A thin strut, 10 mm in diameter, keeps a drone's landing leg, the left one seen from the front, from swinging fore and aft, and needs a seat on the leg. The leg is a carbon tube of 18 mm. Take its axis as datum, at the height where the strut ends: the strut's end lies 17 mm behind it, and the strut rises from there, leaning 20 degrees back from the leg and 3 degrees towards the body. The leg has an M3 rivet nut in its rear face, 10 mm below that height, with a head 6 mm wide and 0.5 mm proud. Drag on landing loads the strut with up to 300 N either way. Wet grass is normal, and 60 are needed a year.

The angle between the tubes is a compound one, which printing gives for free, so the shoe is printed in PA12.

A saddle cut to 18.2 mm fits the leg's back and keeps the shoe from rocking. The strut is bonded in a round socket, 14 mm deep with a 1.7 mm wall and a closed floor. Its bond covers about 440 mm², so 300 N is 0.7 MPa.

One M3 screw holds the shoe, through a block 12 mm wide with 3.5 mm under the screw's head. It sits below the socket, where a key can reach it. A recess of 6.5 mm takes the rivet nut's head, and the screw draws the recess's floor against that head. Along the leg the screw sees about 285 N, or 57 MPa of shear if friction gives nothing.

The part in build123d (millimetres):

```python
"""Left brace shoe."""

from collections import namedtuple
from build123d import *

CLEAR = {2: 2.4, 2.5: 2.9, 3: 3.4, 4: 4.5, 5: 5.5}  # clearance holes
PITCH = {2: 0.4, 2.5: 0.45, 3: 0.5, 4: 0.7, 5: 0.8}
GLUE_GAP = 0.2
SKID_X = 257
SKID_Z = 14
LEG_LEAN = 20.7
LEG_D = 18
BRACE_D = 10
BRACE_TOP = (101, 79, 403)
BRACE_ON_LEG = 245
BRACE_SEAT = 14
SHOE_OFFSET = 17
SHOE_SCREW = (13, -10)
SEAT_WALL = 1.8
RIVET_HEAD = (6, 0.5)
Drilled = namedtuple("Drilled", "at along d depth tap sink ream", defaults=(0, 0, False))


def aim(at, way):
    """A place whose z axis points along way."""
    return Plane(at, z_dir=way).location


def rod(a, b, d):
    a, b = Vector(a), Vector(b)
    return Solid.make_cylinder(d / 2, (b - a).length, Plane(a, z_dir=b - a))


def slab(x, y, z):
    """A block between two limits on each axis."""
    return Solid.make_box(x[1] - x[0], y[1] - y[0], z[1] - z[0], Plane((x[0], y[0], z[0])))


def outline(points, plane=Plane.XY):
    face = Face(Wire.make_polygon(points))
    return plane * (face if face.normal_at().Z > 0 else -face)


def about_z(*points):
    """Half a section, (radius, z), to revolve about Z."""
    return outline(points, Plane.XZ)


def drill(holes):
    """Takes the holes out of the part that is being built; a tapped hole's core runs on to its depth, and ends in the drill's point."""
    for h in holes:
        core = (h.d - PITCH[h.d] if h.tap else h.d) / 2
        points = [(0, 0), (h.sink / 2, 0), (h.d / 2, (h.sink - h.d) / 2)] if h.sink else [(0, 0), (h.d / 2, 0)]
        points += [(h.d / 2, h.tap), (core, h.tap)] if 0 < h.tap < h.depth else []
        points += [(h.d / 2 if h.tap >= h.depth else core, h.depth), (0, h.depth + 0.6 * core)]
        add(aim(h.at, h.along) * Solid.revolve(about_z(*points), 360, Axis.Z), mode=Mode.SUBTRACT)


def cut(*shapes):
    add(list(shapes), mode=Mode.SUBTRACT)


LEG_PLACE = Pos(SKID_X, 0, SKID_Z) * Rot(0, -LEG_LEAN, 0)
BRACE_LOW = (LEG_PLACE * Pos(0, SHOE_OFFSET, BRACE_ON_LEG)).position
BRACE_WAY = (Vector(BRACE_TOP) - BRACE_LOW).normalized()


def make_brace_shoe():
    """A saddle on the back of the right leg; the origin is on the leg's axis."""
    way, low = BRACE_WAY.rotate(Axis.Y, LEG_LEAN), Vector(0, SHOE_OFFSET, 0)
    with BuildPart() as part:
        add(slab((-6, 6), (5, SHOE_SCREW[0]), (-16, 12)))
        add(rod(low - way * 3, low + way * BRACE_SEAT, BRACE_D + 2 * SEAT_WALL))
        cut(rod((0, 0, -20), (0, 0, 20), LEG_D + GLUE_GAP), rod(low, low + way * 30, BRACE_D + GLUE_GAP))
        cut(rod((0, 0, SHOE_SCREW[1]), (0, LEG_D / 2 + RIVET_HEAD[1], SHOE_SCREW[1]), RIVET_HEAD[0] + 0.5))
        drill([Drilled((0, *SHOE_SCREW), (0, -1, 0), CLEAR[3], 6)])
    return part.part


shoe = make_brace_shoe()
shape = shoe

with BuildPart() as part:
    add(shape.mirror(Plane.YZ))

result = part.part
```
